The first reduction gear of a small servo turns freely on a fixed 1.5 mm steel pin, at up to 2,350 rpm and with 17 mN m at stall. Heights are from the thrust face it rests on. The motor's brass pinion (9 teeth, module 0.3, 20 degrees, shift +0.45) stands 9 mm away and spans -0.35 to 1.95 mm. On the same axis as the motor, the next gear's wheel (49 teeth, module 0.3, 25 degrees, shift -0.3) spans 1.35 to 3.35 mm and overlaps this gear in plan. Another gear rides on top of this one on the same pin, its lower face at 3.8 mm. The well round the thrust face is 16 mm across. All run in grease; 100,000 are wanted a year.

Two sets of teeth on one body: 51 below for the motor, 11 above for the next wheel, which makes both centre distances 9 mm. Acetal runs on steel and brass with little friction, and injection moulding forms both sets and the bore together.

The lower wheel is 0.9 mm thick, enough for 2.4 N at its teeth, and ends 0.45 mm below the next wheel. At 15.6 mm across it clears the well by 0.2 mm a side. The upper teeth carry 17 / 1.65 = 10 N. They run on up to 3.8 mm, where their end carries the gear above.

The bore is 1.55 mm for a running fit, and leaves 0.59 mm under the upper teeth's roots.

Three pockets in the underside, 0.3 mm deep, take the gates. Their stubs would otherwise rub on the deck. Three gates also fill the thin wheel evenly, which helps it to run true.

CAD program (CadQuery, mm):

```python
"""Gear 1."""

from math import acos, cos, pi, radians, sin, tan
import cadquery as cq

MESH_1 = (0.3, 9, 51, 0.45, 20, 0, 0.24)  # motor to gear 1
MESH_2 = (0.3, 11, 49, 0.3, 25, 0.1, 0.14)  # gear 1 to gear 2
ADDENDUM, ROOT_FILLET_H = 0.95, 0.38  # modules
TIP_CLEARANCE = 0.09
WHEEL_GAP = 0.45
GEAR_BORE = 1.55
GEAR_1_Z = 21.55
GEAR_1_FACE = 0.9
GEAR_2_FACE = 2
GEAR_2_Z = GEAR_1_Z + GEAR_1_FACE + WHEEL_GAP
GEAR_3_Z = GEAR_2_Z + GEAR_2_FACE + WHEEL_GAP
GATE_POCKET_D, GATE_POCKET_H = 1.9, 0.3  # under the wheels of gears 1 and 2; each takes the stub of a gate
GEAR_1_GATES = (3.1, 3, 0)  # radius, number and first angle


def polar(r, angle):
    return r * cos(angle), r * sin(angle)


def tooth_outline(module, teeth, shift, pressure_angle, backlash):
    """Involute spur teeth with round roots; one tooth points along +X."""
    alpha = radians(pressure_angle)
    pitch_r = module * teeth / 2
    base_r = pitch_r * cos(alpha)
    tip_r = pitch_r + module * (ADDENDUM + shift)
    root_r = pitch_r - module * (ADDENDUM - shift) - TIP_CLEARANCE
    foot_r = max(root_r + ROOT_FILLET_H * module, base_r)
    base_half = (pi / 2 + 2 * shift * tan(alpha) - backlash) / teeth + tan(alpha) - alpha
    radii = [foot_r + (tip_r - foot_r) * share for share in (0, 0.15, 0.5, 1)]
    flank = [(r, base_half - tan(acos(base_r / r)) + acos(base_r / r)) for r in radii]
    step = 2 * pi / teeth
    outline = cq.Workplane("XY").moveTo(*polar(foot_r, -flank[0][1]))
    for k in range(teeth):
        rising = [polar(r, k * step - half) for r, half in flank]
        falling = [polar(r, k * step + half) for r, half in reversed(flank)]
        outline = (
            outline.spline(rising[1:], includeCurrent=True)
            .threePointArc(polar(tip_r, k * step), falling[0])
            .spline(falling[1:], includeCurrent=True)
            .threePointArc(polar(root_r, (k + 0.5) * step), polar(foot_r, (k + 1) * step - flank[0][1]))
        )
    return outline.close()


def pinion_outline(mesh):
    module, teeth, _, shift, pressure_angle, backlash, _ = mesh
    return tooth_outline(module, teeth, shift, pressure_angle, backlash)


def wheel_outline(mesh):
    module, _, teeth, shift, pressure_angle, _, backlash = mesh
    return tooth_outline(module, teeth, -shift, pressure_angle, backlash)


height = GEAR_3_Z - GEAR_1_Z
wheel = wheel_outline(MESH_1).extrude(GEAR_1_FACE)
pinion = pinion_outline(MESH_2).extrude(height - GEAR_1_FACE).translate((0, 0, GEAR_1_FACE))

gate_r, gate_count, gate_angle = GEAR_1_GATES
pocket = cq.Solid.makeCone(GATE_POCKET_D / 2, GATE_POCKET_D / 2 - GATE_POCKET_H, GATE_POCKET_H)
pockets = (
    cq.Workplane("XY")
    .polarArray(gate_r, gate_angle, 360, gate_count)
    .eachpoint(lambda loc: pocket.moved(loc))
)
bore = cq.Workplane("XY").circle(GEAR_BORE / 2).extrude(height)

result = wheel.union(pinion).cut(pockets).cut(bore)
```
